We need a connecting rod that drives the upper knife of an overlocker from its main shaft.

At the lower end it runs on an eccentric's sheave: 16.46 mm across, 8.5 mm wide, throw 1.2 mm. At the upper end it swings on a hardened shoulder screw, 5 mm across, whose head and seat stand 6 mm apart and keep the rod in place sideways. The two centres are 60 mm apart, and both axes are parallel.

The main shaft turns at 1,300 rpm. Cutting thick cloth puts up to 100 N along the rod, in either direction. The rod sits inside the covers among lint, and the owner adds a drop of oil now and then; there is no other lubrication. The yearly quantity is 60,000.

Both ends are plain bearings with little oil, so the rod itself is the bearing: sintered bronze that holds oil in its pores. No separate bushes are needed. The press forms the whole outline in one direction, and both eyes are then sized with smooth pins. They are not reamed, as that would smear the pores shut.

The large eye is 16.5 mm, 0.04 mm over the sheave. The small one is 5.03 mm for the 5 mm screw. A thickness of 5.8 mm leaves 0.2 mm of side play on the 6 mm shoulder.

At the sheave, 100 N over 16.5 × 5.8 mm is 1.0 MPa. The surface runs at 1.1 m/s, so pressure times speed is about 1.2 MPa·m/s, and only during the cut. Oil-soaked bronze usually stands about 1.7.

The walls are 3.5 mm round the large eye and 3.2 mm round the small one. The small eye's two sides carry 100 / (2 × 3.2 × 5.8) = 2.7 MPa. The shank between them tapers from about 12 to 8 mm wide.

The model, in CadQuery:

```python
"""Knife rod."""

import math
import cadquery as cq

RUN = 0.03
SMALL_SHEAVE = 16.5
KNIFE_ROD = 60
ROD_T = 5.8


def hull(r0, r1, length):
    """Two circles on the x axis and the band between them."""
    c = (r0 - r1) / length
    s = math.sqrt(1 - c**2)
    return (
        cq.Workplane("XY")
        .moveTo(r0 * c, r0 * s)
        .threePointArc((-r0, 0), (r0 * c, -r0 * s))
        .lineTo(length + r1 * c, -r1 * s)
        .threePointArc((length + r1, 0), (length + r1 * c, r1 * s))
        .close()
    )


sheave = SMALL_SHEAVE
length = KNIFE_ROD
eye = 5 + RUN

result = (
    cq.Workplane("XY")
    .circle(sheave / 2 + 3.5)
    .extrude(ROD_T)
    .union(hull(6, 4, length).extrude(ROD_T))
    .union(cq.Workplane("XY").center(length, 0).circle(eye / 2 + 3.2).extrude(ROD_T))
    .cut(cq.Workplane("XY").center(length, 0).circle(eye / 2).extrude(ROD_T))
    .cut(cq.Workplane("XY").circle(sheave / 2).extrude(ROD_T))
)
```
